A toy robot's eyes are two arches of light dots behind a tinted visor. Design the dark piece between visor and lamps, which also clamps the visor in the face. Datum: ball centre, y back, z up, mm. The ball's skin is a spheroid, 48 half-width along x, 45.5 radius.

- Visor: its rim's back lies 3.8 under the skin; from 1.4 inside the window's edge it is hollowed to 2.7 under the skin. Its flange runs 1.6 outside a window through (x, z) 0, 15.7; 14.2, 20.3; 26.4, 16.6; 34.2, 6.9; 30.7, −3.9; 32.6, −6.8; 26, −13.7; 10.5, −12.8; 0, −10.3, mirrored.
- Face shell: two Ø5 bosses for 2.3 screws from behind, ending at y −31.0 (z 20.9) and y −33.2 (z −15.6), x 0.
- Diffuser: 52 × 16 with corners of radius 6, centred on z 3.8, front at y −31. A Ø5 post reaches y −38.3 and takes a 2.3 screw from the front. Two Ø2.6 holes at x ±15, z −0.4.

Eyes 30 apart. Dry, indoors. 100,000 a year.

The visor must be pressed evenly all round, so the mask's front follows the back of the visor's rim, 3.8 mm under the skin, and its outline matches the flange. It is 1.5 mm thick, injection moulded in dark green ABS, so light comes only through the holes.

Each eye has 14 holes of 1.7 mm in four rows, centred 15 mm from the middle. Columns are 2.75 mm apart and rows 2.3 mm, which leaves webs of 0.6 mm at the narrowest. All the holes run along y, so plain pins form them.

The shell's bosses end well behind the mask's face. Two lugs widen the outline there, and cups reach back to the boss ends. Their 5.4 mm pockets centre the mask on the bosses, and the screws pull it forward against the visor. The pocket floors lie 0.3 mm behind the boss ends, at y −30.7 and −32.9. Without that gap they would meet the bosses just as the mask meets the visor, and a visor rim moulded 0.1 mm thin would stay loose.

The diffuser hangs on one screw at the nose, its head in a 5 mm seat. The seat is 1.7 mm deep and the head 1.9 mm high, so it stands 0.2 mm proud, into the visor's hollow. Two 2.4 mm pegs enter its holes and stop it turning.

The part in build123d (millimetres):

```python
"""Eye mask."""

import functools
import math
from build123d import *

DRAFT = 0.7
WALL = 1.5
CLEAR_D = 2.6
BOSS_D = 5.0
HEAD_SEAT_D = 5.0
BALL_R = 45.5
BALL_HALF_WIDTH = 48.0
VISOR_BROW = [(0, 15.7), (3.5, 16.4), (9, 18.4), (14.2, 20.3)]
VISOR_TEMPLE = [(14.2, 20.3), (19, 19.6), (26.4, 16.6), (31.8, 11.8), (34.2, 6.9)]
VISOR_NOTCH = [(34.2, 6.9), (31.6, 4.1), (30.7, -3.9), (32.6, -6.8)]
VISOR_CHEEK = [(32.6, -6.8), (30, -11.1), (26, -13.7), (19, -14.8), (10.5, -12.8), (4.5, -10.9), (0, -10.3)]
VISOR_FLANGE = 1.6
VISOR_BACK = 3.8
EYE_X, EYE_Z, EYE_PITCH, EYE_ROW, EYE_HOLE_D = 15.0, 7.0, 2.75, 2.3, 1.7
EYE_ARCH = [(0.5,), (0.5, 1.5), (1.5, 2.5), (2.5, 3.5)]
NOSE_Z, NOSE_SEAT_Y = 3.8, -39.8
MASK_SCREWS, MASK_LUG = [(20.9, -31.0), (-15.6, -33.2)], (14.0, 8.0, 3.0)  # z and y of the boss ends; the lugs
MASK_GAP = 0.3  # from the boss ends back to the pockets' floors, so that the screws press the visor
MASK_PEG_X, MASK_PEG_Z, MASK_PEG_D = 15.0, -0.4, 2.4
DIFFUSER_Y = -31.0
DIFFUSER_WALL = 1.2


def across(y):
    """The plane at that y, with x to the right and z up; its normal looks forward."""
    return Plane.XZ.offset(-y)


def prism(sketch, plane, depth, angle=0.0):
    """The sketch drawn out of the plane, to either side; with an angle it narrows as it goes."""
    with BuildPart() as body:
        extrude(plane * sketch, depth, dir=plane.z_dir)
        if angle:
            sides = [face for face in body.faces() if abs(face.normal_at().dot(plane.z_dir)) < 0.5]
            draft(sides, Plane(plane.origin, z_dir=plane.z_dir * depth), angle)
    return body.part


def pin(plane, at, d, depth, angle=0.0):
    """A round of that diameter on the plane, drawn out like a prism."""
    stand = Plane(plane.from_local_coords(at), x_dir=plane.x_dir, z_dir=plane.z_dir * depth)
    if not angle:
        return Solid.make_cylinder(d / 2, abs(depth), stand)
    return Solid.make_cone(d / 2, d / 2 - abs(depth) * math.tan(math.radians(angle)), abs(depth), stand)


def oblong(width, height, radius=0.0, at=(0, 0)):
    with BuildSketch() as shape:
        with Locations(at):
            RectangleRounded(width, height, radius) if radius else Rectangle(width, height)
    return shape.sketch


def grown(sketch, by):
    with BuildSketch() as shape:
        add(sketch)
        offset(amount=by, kind=Kind.ARC)
    return shape.sketch.to_splines() if shape.edges().filter_by(GeomType.OFFSET) else shape.sketch


def mirrored(half):
    """The points of the other half of a symmetric outline, without those on the middle line."""
    return [(-x, y) for x, y in half[::-1] if x]


def common(first, *others):
    for other in others:
        first = Part() + (first & other)
    return first


@functools.cache
def spheroid(height, side):
    """The ball's surface raised by height. Side -1 serves the front, 1 the back."""
    with BuildPart() as body:
        with BuildSketch():
            Ellipse(BALL_HALF_WIDTH + height, BALL_R + height)
            split(bisect_by=Plane.XZ, keep=Keep.TOP if side > 0 else Keep.BOTTOM)
        revolve(axis=Axis.X)
    return body.part


def through(sketch, side):
    """The outline carried from the seam out through one shell."""
    return prism(sketch, across(0), -60 * side)


@functools.cache
def window():
    with BuildSketch() as shape:
        with BuildLine():
            Spline(mirrored(VISOR_BROW) + VISOR_BROW)
            Spline(VISOR_CHEEK + mirrored(VISOR_CHEEK))
            for side in (1, -1):
                Spline([(side * x, z) for x, z in VISOR_TEMPLE])
                Polyline([(side * x, z) for x, z in VISOR_NOTCH])
        make_face()
        fillet(shape.vertices(), 0.8)
    return shape.sketch


def eye_holes():
    return [(side * EYE_X + way * column * EYE_PITCH, EYE_Z - row * EYE_ROW) for side in (1, -1) for row, columns in enumerate(EYE_ARCH) for column in columns for way in (1, -1)]


def mask_pockets(by=0.0):
    """Seats for the shell's bosses and for the nose screw's head."""
    seats = [pin(across(y + MASK_GAP + by), (0, z), BOSS_D + 0.4 + 2 * by, 15, -DRAFT) for z, y in MASK_SCREWS]
    return [*seats, pin(across(NOSE_SEAT_Y + by), (0, NOSE_Z), HEAD_SEAT_D + 2 * by, 6)]


face, inside = spheroid(-VISOR_BACK, -1), spheroid(-VISOR_BACK - WALL / 2, -1)
with BuildPart() as mask:
    add(through(grown(window(), VISOR_FLANGE), -1))
    add([through(oblong(*MASK_LUG, (0, z - math.copysign(2, z))), -1) for z, y in MASK_SCREWS])
    add(spheroid(-VISOR_BACK - WALL, -1), mode=Mode.SUBTRACT)
    add([pin(across(y + MASK_GAP + WALL), (0, z), BOSS_D + 3, 15, -DRAFT) for z, y in MASK_SCREWS])
    add(face, mode=Mode.INTERSECT)
    add(common(pin(across(NOSE_SEAT_Y + WALL), (0, NOSE_Z), HEAD_SEAT_D + 2.4, 6), inside))
    add([common(pin(across(DIFFUSER_Y + DIFFUSER_WALL), (x, MASK_PEG_Z), MASK_PEG_D, 15, -0.5), inside) for x in (MASK_PEG_X, -MASK_PEG_X)])
    add(mask_pockets(), mode=Mode.SUBTRACT)
    add([pin(across(-25), (0, z), CLEAR_D, 20) for z in (NOSE_Z, *(z for z, y in MASK_SCREWS))], mode=Mode.SUBTRACT)
    add([pin(across(-25), at, EYE_HOLE_D, 20) for at in eye_holes()], mode=Mode.SUBTRACT)

result = mask.part
```
